The sheet-metal wheel of a fan is mounted on its motor's steel rotor, a cup of 102 mm outside diameter, through this part. Taking the wheel's seat as height 0, the wheel is a 1.2 mm plate below it with a 106 mm H7 bore and six 4.8 mm holes on a 116 mm circle; midway between them, on a 132 mm circle, are 9 mm drain holes that must stay at least half open. The cup's rim ends at height 6.3, and a fixed casting begins at 8.3. It transmits 1.47 N·m and 30 N of axial pull at 2,435 rpm, must centre the wheel within 0.05 mm, and the wheel must come off for service; 20,000 a year.

Centring to 0.05 mm on a thin plate needs a machined spigot, and a removable wheel needs threads. Neither can be had from the cup's own thin wall, so a separate ring of S235 is blanked and welded on. Its seat and spigot are turned afterwards, when welding can no longer distort them.

The spigot is 105.96 mm across. Its nominal 0.04 mm of play lets the wheel's centre shift by 0.02 mm, and by 0.046 mm with the H7 bore and the js7 spigot at their limits. It is 1.5 mm high, so its 0.3 mm chamfer ends up beyond the 1.2 mm plate and the full diameter does the centring.

Six M4 threads go right through the ring. They set its thickness: 4.5 mm gives over six pitches, and leaves 1.8 mm of cup above it for a weld on the side away from the seat. The load is small, 25 N of drive and 30 N of pull shared by six screws.

At 132 mm outside diameter the edge runs through the middle of the drain holes, which keeps half of each open.

The model, in CadQuery:

```python
"""Rotor flange."""

import cadquery as cq

PILOT_D = 106
RING_D, RING_BORE, RING_T, SPIGOT_H, SPIGOT_PLAY, SPIGOT_LEAD = 132, 102.15, 4.5, 1.5, 0.04, 0.3
WHEEL_SCREWS = 6
WHEEL_SCREW_R = 58
WHEEL_THREAD = 4


def tube(outer_d, inner_d, z, height):
    return cq.Workplane("XY", origin=(0, 0, z)).circle(outer_d / 2).circle(inner_d / 2).extrude(height)


ring = tube(RING_D, RING_BORE, 0, RING_T)
ring = ring.union(tube(PILOT_D - SPIGOT_PLAY, RING_BORE, -SPIGOT_H, SPIGOT_H))  # centres the wheel
ring = ring.faces("<Z").edges(cq.selectors.RadiusNthSelector(-1)).chamfer(SPIGOT_LEAD)

screw_holes = (
    cq.Workplane("XY")
    .polarArray(WHEEL_SCREW_R, 0, 360, WHEEL_SCREWS)
    .circle(WHEEL_THREAD / 2)
    .extrude(RING_T)
)

result = ring.cut(screw_holes)
```
